A telescopic boom has three nested box sections. This part is the left half of the middle one and joins its mirror image on the vertical centre plane; 300 a year.

Distances run forward from the tail, heights from the section's axis.
- The outer section is 320 x 400 mm inside, the inner one 232 x 312 mm outside. Sliding pads 16 mm thick need 1 mm of play at both.
- Pads take two M12 screws 100 mm apart. At the tail they are centred 110 mm forward on top, bottom and side. At the mouth they are centred at 5,291 mm (top), 5,350 (side) and 5,409 (bottom).
- Cylinder pin, 40 mm: 80 mm forward, 80 below.
- Cylinder block, two M20 screws: 110 and 210 mm forward, 80 above.
- Worst load on the complete section: 194 kNm of bending, and 61 kN on each lower pad of the outer section's mouth.

The neighbours leave room for a section 286 x 366 mm outside: 17 mm to each, for a 16 mm pad and 1 mm of play. This half is therefore a channel 366 mm high and 143 mm deep.

I laser-cut it from 10 mm S355 and press two bends. The outside radius is 25 mm and the inside 15 mm, one and a half thicknesses, which this steel bends without cracking in its cold-forming grade, S355MC. The complete box has a modulus of 1.31 million mm³, so 194 kNm gives 148 MPa, well under yield. That leaves room for local bending where the pads press.

The joint falls in the middle of top and bottom. Vertical load causes no shear there, and pads set beside the webs do not run over the weld.

The mouth is cut at 18 degrees with its lower edge forward, following the staggered pads. Twelve 13.5 mm holes take the pad screws, two of 21 mm the block screws and one of 40 mm the pin. All are cut in the flat.

The model, in FreeCAD:

```python
"""Middle left. The tail is at x = 0 and x runs to the rear, so distances forward of the tail are negative here."""

from math import radians, tan

import FreeCAD as App
import Part
from FreeCAD import Vector

SIDES = (-1, 1)  # bottom and top, or front and rear
WALL = 10
CORNER = 25
RAKE = 18
SLANT = tan(radians(RAKE))
MIDDLE = (286, 366, -5475, 0)
INNER = (232, 312, -5580, -250)
PAD_W = 50
PAD_PITCH = 100
PAD_MOUTH = 125
PAD_TAIL = 110
RAM_OFFSET = 80
BLOCK_PITCH = 100
FIRST_BLOCK = -160
SECOND_EYE = -80


def rounded_bar(w, h, r, length):
    """A centred bar along x with its long edges rounded."""
    bar = Part.makeBox(length, w, h, Vector(-length / 2, -w / 2, -h / 2))
    return bar.makeFillet(r, [e for e in bar.Edges if e.BoundBox.XLength > length / 2])


def hollow(w, h, wall, r, length):
    """A length of rectangular hollow section."""
    bore = rounded_bar(w - 2 * wall, h - 2 * wall, r - wall, length)
    return rounded_bar(w, h, r, length).cut(bore)


def pad_holes(section, x, rake, inner):
    """Bolt holes for the pads on a half section's outer faces; those on top and bottom lie next to the web of the inner of two sections."""
    w, h, y = section[0] / 2, section[1] / 2, inner[0] / 2 - CORNER - PAD_W / 2
    holes = []
    for i in SIDES:
        dx = i * PAD_PITCH / 2
        holes.append(Part.makeCylinder(6.75, 4 * WALL, Vector(x + dx, -w - 2 * WALL, 0), Vector(0, 1, 0)))
        for k in SIDES:
            holes.append(Part.makeCylinder(6.75, 4 * WALL, Vector(x + k * rake * h + dx, -y, k * h - 2 * WALL)))
    return holes


def block_bolts(x, z):
    return [(x + k * BLOCK_PITCH / 2, z) for k in SIDES]


# One pressed half of a section; the two halves are seam welded along top and bottom.
w, h, mouth, tail = MIDDLE
flat = h / 2 - CORNER

outline = [
    (tail, -h),
    (tail, h),
    (mouth + flat * SLANT, h),
    (mouth + flat * SLANT, flat),
    (mouth - flat * SLANT, -flat),
    (mouth - flat * SLANT, -h),
]
wire = Part.makePolygon([Vector(x, 0, z) for x, z in outline + outline[:1]])
profile = Part.Face(wire).extrude(Vector(0, -w, 0))

holes = [Part.makeCylinder(40 / 2, w, Vector(SECOND_EYE, 0, -RAM_OFFSET), Vector(0, -1, 0))]
for x, z in block_bolts(FIRST_BLOCK, RAM_OFFSET):
    holes.append(Part.makeCylinder(21 / 2, w, Vector(x, 0, z), Vector(0, -1, 0)))
holes += pad_holes(MIDDLE, mouth + PAD_MOUTH, SLANT, INNER)
holes += pad_holes(MIDDLE, tail - PAD_TAIL, 0, MIDDLE)

result = (
    hollow(w, h, WALL, CORNER, tail - mouth + h)
    .translated(Vector((mouth + tail) / 2, 0, 0))
    .common(profile)
    .cut(holes)
)
Part.show(result)
```
